A hand-guided measuring arm has two carbon tubes joined at an elbow. When it is parked, the upper tube folds back over the lower one and needs a rest, fixed to the lower tube.

- Lower tube: 45 mm outside, 680 mm from shoulder axis to elbow axis, rising toward the elbow at 17°. The rest's foot starts 355 mm from the shoulder axis. The tube may not be drilled, but one end is open during assembly.
- Upper tube: 45 mm outside, level when parked. Its axis is 134 mm above the elbow axis and 53 mm to the side of the lower tube's, on the left as seen from the shoulder toward the elbow.
- It comes down from above onto a half-round rubber strip, 10 mm wide and 5 high, which the rest must hold.
- Load: about 120 N downward, and more when the arm is dropped.
- It should add little weight to the hand.
- 150 a year.

The rest is one flat blank with a single bend, laser-cut from 10 mm aluminium. I choose 5052-H32 because it takes a 15 mm inside radius at this thickness, where 6061-T6 might crack.

The foot is a closed ring with a 45.2 mm bore. It slides on from the open end and is glued with 0.1 mm all round, so the tube needs no hole. The stem is 20 mm wide and steps 53 mm sideways to the upper tube. It ends in an open fork of 28.5 mm radius, which holds the tube, the rubber and 1 mm of play.

A straight stem would stand square to the sloping tube, with its fork 61 mm from the foot on the shoulder's side. A 36° bend brings the fork to 33 mm on the elbow's side, so the load twists the foot less.

At the bend, 120 N acts on levers of about 48 and 53 mm. Together they give under 30 MPa, which leaves plenty for a drop.

CAD program (FreeCAD, mm):

```python
"""Prop, the rest for the upper tube.

The origin is on the lower tube's axis at the start of the foot, 355 mm from the shoulder axis.
z runs along the sloping tube to the elbow, y upward and square to the tube, x to the upper tube's side.
"""

import math
import FreeCAD as App
import Part
from FreeCAD import Vector


def polar(r, angle):
    return (r * math.cos(math.radians(angle)), r * math.sin(math.radians(angle)))


PIVOT_FLAT = 24
PIVOT_Z = 9
PIVOT_L = 58
CUSHIONED = 73  # how far the parked lower tube leans from upright, in degrees
PIVOT_END = PIVOT_Z + PIVOT_L
LINK_REACH = 134
TEACH_LOWER = 680
CARBON_D = 45
KNUCKLE_T = 20
PROP_AT, PROP_T, PROP_W, PROP_KNEE, PROP_BEND, PROP_BEND_R, PROP_PAD = 355, 10, 20, 52, 36, 15, 5  # its fork carries the parked upper tube on a rubber pad


def outline(points):
    """A polygon; a corner (u, v, r) is rounded."""
    ends = []
    for before, p, after in zip(points[-1:] + points, points, points[1:] + points[:1]):
        here = Vector(p[0], p[1], 0)
        a = (Vector(before[0], before[1], 0) - here).normalize()
        b = (Vector(after[0], after[1], 0) - here).normalize()
        half, r = a.getAngle(b) / 2, p[2] if len(p) > 2 else 0
        ends.append([here + a * (r / math.tan(half)), here + (a + b).normalize() * (r / math.sin(half) - r), here + b * (r / math.tan(half))] if r else [here])
    edges = []
    for this, following in zip(ends, ends[1:] + ends[:1]):
        if len(this) > 1:
            edges.append(Part.Arc(*this).toShape())
        edges.append(Part.LineSegment(this[-1], following[0]).toShape())
    return Part.Face(Part.Wire(edges))


TUBE_SLOPE = math.radians(90 - CUSHIONED)
CARBON_STEP = PIVOT_END - PIVOT_FLAT + KNUCKLE_T / 2  # between the two tubes, across
PROP_ARC = math.radians(PROP_BEND) * (PROP_BEND_R + 0.43 * PROP_T)
FORK_R = CARBON_D / 2 + 1 + PROP_PAD
KNEE_END = (PROP_KNEE + polar(PROP_BEND_R + PROP_T / 2, PROP_BEND)[1], PROP_AT + PROP_T + PROP_BEND_R - polar(PROP_BEND_R + PROP_T / 2, PROP_BEND)[0])  # across and along the lower tube
PROP_RISE = LINK_REACH - CARBON_D / 2 - PROP_PAD + (TEACH_LOWER - KNEE_END[1]) * math.sin(TUBE_SLOPE) - KNEE_END[0] * math.cos(TUBE_SLOPE)  # from there up to the fork's floor
PROP_FORK = (CARBON_STEP, PROP_KNEE + PROP_ARC + PROP_RISE / math.cos(math.radians(PROP_BEND) - TUBE_SLOPE) + FORK_R)  # in the flat
PROP_UPPER = App.Placement(Vector(0, PROP_KNEE, PROP_T + PROP_BEND_R), App.Rotation(Vector(1, 0, 0), PROP_BEND)) * App.Placement(Vector(0, -PROP_KNEE - PROP_ARC, -PROP_T - PROP_BEND_R), App.Rotation())  # where the flat lies beyond the bend


def prop_flat():
    """The blank of the prop: a ring at the origin, a stem along y, and a fork."""
    (x, y), half = PROP_FORK, PROP_W / 2
    stem = outline([(-half, 0), (half, 0), (half, PROP_KNEE + 25, 20), (x + half, y - 55, 20), (x + half, y - 10), (x - half, y - 10), (x - half, y - 51, 20), (-half, PROP_KNEE + 29, 20)]).extrude(Vector(0, 0, PROP_T))
    ring = Part.makeCylinder(CARBON_D / 2 + 9, PROP_T)
    fork = Part.makeCylinder(FORK_R + 8, PROP_T, Vector(x, y, 0)).cut(Part.makeBox(100, 60, PROP_T, Vector(x - 50, y - 4, 0)))
    blank = stem.fuse([ring, fork])
    blank = blank.cut(Part.makeCylinder(FORK_R, PROP_T, Vector(x, y, 0)))
    return blank.cut(Part.makeCylinder(CARBON_D / 2 + 0.1, PROP_T)).removeSplitter()


flat = prop_flat()
lower = flat.common(Part.makeBox(200, 100, PROP_T, Vector(-100, PROP_KNEE - 100, 0)))

section = Part.Face(Part.makePolygon([
    Vector(-PROP_W / 2, PROP_KNEE, 0),
    Vector(-PROP_W / 2, PROP_KNEE, PROP_T),
    Vector(PROP_W / 2, PROP_KNEE, PROP_T),
    Vector(PROP_W / 2, PROP_KNEE, 0),
    Vector(-PROP_W / 2, PROP_KNEE, 0),
]))
knee = section.revolve(Vector(0, PROP_KNEE, PROP_T + PROP_BEND_R), Vector(1, 0, 0), PROP_BEND)

upper = flat.common(Part.makeBox(300, 300, PROP_T, Vector(-150, PROP_KNEE + PROP_ARC, 0)))
upper = upper.transformed(PROP_UPPER.toMatrix())

result = lower.fuse([knee, upper]).removeSplitter()
Part.show(result)
```
